- The hard inside of a mecanum wheel's roller, which turns freely on a fixed pin.
- Pin: smooth stainless steel, 1.95 mm thick.
- The roller runs between two flat plastic faces 37.8 mm apart, 5 mm across, with the pin in their middle.
- A soft tread surrounds it, 34.8 mm long, 15 mm thick in the middle and 11.6 mm at its ends. It must neither creep along nor rub on the faces.
- Up to 20 N across the pin, dry, with dust from indoor floors.
- 48 per car, 24,000 a year.

This piece is its own bearing, so I mould it in unfilled PA6, which runs dry on steel.

It is 37.2 mm long and has 0.6 mm of end play. Its ends stand 1.2 mm out of the tread on each side, so nylon touches the faces and rubber doesn't.

A bore 37 mm long needs draft. I keep it at 2.2 mm over the middle 12 mm, where it bears, and open it to 2.45 mm at both mouths. The load on that land is 20 / (12 × 1.95) = 0.9 MPa, which is light.

The outside is a slight barrel, 10 mm in the middle and 9.4 mm at the ends. The tread is moulded over it and can't slide off the bulge in either direction. It also leaves the rubber 2.5 mm thick in the middle and about 1.1 mm at its ends. The mould parts at the waist, where the tread later hides the gate. Each end face has a shallow ring groove.

The part in CadQuery (millimetres):

```python
"""Roller core. The roller's plain bearing. Its barrel keys the tread, and its ends stand out as red rings."""

import cadquery as cq

CORE_L, CORE_D, CORE_END_D, CORE_GROOVE = 37.2, 10, 9.4, (2.6, 3.7, 0.6)  # a ring in each end: its radii and depth
CORE_BORE, CORE_LAND, CORE_MOUTH = 2.2, 12, 2.45  # the bore bears in the middle and has draft beyond

end, bore, mouth, land = CORE_L / 2, CORE_BORE / 2, CORE_MOUTH / 2, CORE_LAND / 2
inner, outer, depth = CORE_GROOVE
face = [(mouth, end), (inner, end), (inner + 0.2, end - depth), (outer - 0.2, end - depth), (outer, end), (CORE_END_D / 2, end)]
core = (
    cq.Workplane("XZ")
    .polyline([(bore, -land), *((r, -z) for r, z in face), (CORE_D / 2, 0), *reversed(face), (bore, land)])
    .close()
    .revolve(360, (0, 0, 0), (0, 1, 0))
    .faces("<Z or >Z")
    .edges(cq.selectors.RadiusNthSelector(-1))
    .fillet(0.4)
)

result = core
```
